- Keeps a 2.2 kg battery in its tray when the robot is carried tilted or turned over.
- Datum: the top of the tray's flanges, at the battery's centre.
- Battery: 151 mm long, 65 mm wide. Its top is 78.5 mm up, within 2 mm either way.
- Two foam pads, 10 mm thick, go between battery and strap, centred 57 mm to each side. They work between 10 and 50 % squeeze.
- Terminals on top at one end, 22.5 mm to either side of the centre line, with insulating hoods 7.4 mm wide. They must stay free.
- Tray flanges: a 5.5 mm hole at each end, 88 mm out, for M5.
- Deck underside 99 mm up, of which payload nuts need the last 10 mm.
- Yearly need: 100.

The battery's height varies by 4 mm in all, so the strap can't touch it directly. Its underside sits 7 mm above a battery of nominal height. The 10 mm pads are then squeezed by 30 %, and by 10 and 50 % on the lowest and highest battery, which uses their whole range. The strap's top is 87 mm up and leaves 12 mm under the deck.

It is 25.4 mm wide and passes between the two terminal hoods with 6 mm to spare on each side. The legs stand 153 mm apart, 1 mm clear of the battery at each end.

With the robot upside down, each pad takes 11 N about 20 mm from a leg. That adds at most 23 MPa in 1.5 mm aluminium. The strap is laser-cut and bent four times, feet first and legs second, then powder coated.

The part in OpenSCAD (millimetres):

```openscad
// Battery strap.

$fn = 96;

INCH = 25.4;
THIN = 1.5;  // thickness of the battery's tray and strap
THIN_BEND = 1.5;  // inner bend radius
CLEAR_5 = 5.5;  // ISO 273 clearance hole
EDGE_R = 2;
BATTERY_L = 151;
BATTERY_H = 94;
BATTERY_PLAY = 1;
TRAY_DEEP = 14;  // sinks it through the base, which leaves 12 under the top deck for a payload's nuts
TRAY_IN = BATTERY_L / 2 + BATTERY_PLAY;
TRAY_OUT = 96;
TRAY_SCREW_X = 88;
STRAP_W = INCH;
PAD_GAP = 7;
STRAP_H = BATTERY_H + PAD_GAP - TRAY_DEEP;

eps = 1;

// Rounds the outer corners and the inner corners of a profile.
module rounded(outer, inner) {
    offset(r = -inner) offset(delta = inner)
        offset(r = outer) offset(delta = -outer)
            children();
}

// Everything below the strap's lower face, running on past its feet.
module below() {
    translate([-TRAY_OUT - 10, -10])
        square([2 * (TRAY_OUT + 10), 10]);
    translate([-TRAY_IN, -5])
        square([2 * TRAY_IN, STRAP_H - THIN + 5]);
}

// Section of the bent strip.
module folded() {
    difference() {
        rounded(THIN_BEND + THIN, THIN_BEND)
            offset(delta = THIN) below();
        rounded(THIN_BEND, THIN_BEND + THIN)
            below();
    }
}

// The strap seen from above, with rounded ends.
module outline() {
    offset(r = 2 * EDGE_R)
        square([2 * TRAY_OUT - 4 * EDGE_R, STRAP_W - 4 * EDGE_R], center = true);
}

module strap() {
    difference() {
        intersection() {
            rotate([90, 0, 0])
                linear_extrude(height = STRAP_W + 2 * eps, center = true)
                    folded();
            translate([0, 0, -eps])
                linear_extrude(height = STRAP_H + 2 * eps)
                    outline();
        }
        for (x = [-TRAY_SCREW_X, TRAY_SCREW_X])
            translate([x, 0, -eps])
                cylinder(d = CLEAR_5, h = THIN + 2 * eps);
    }
}

strap();
```
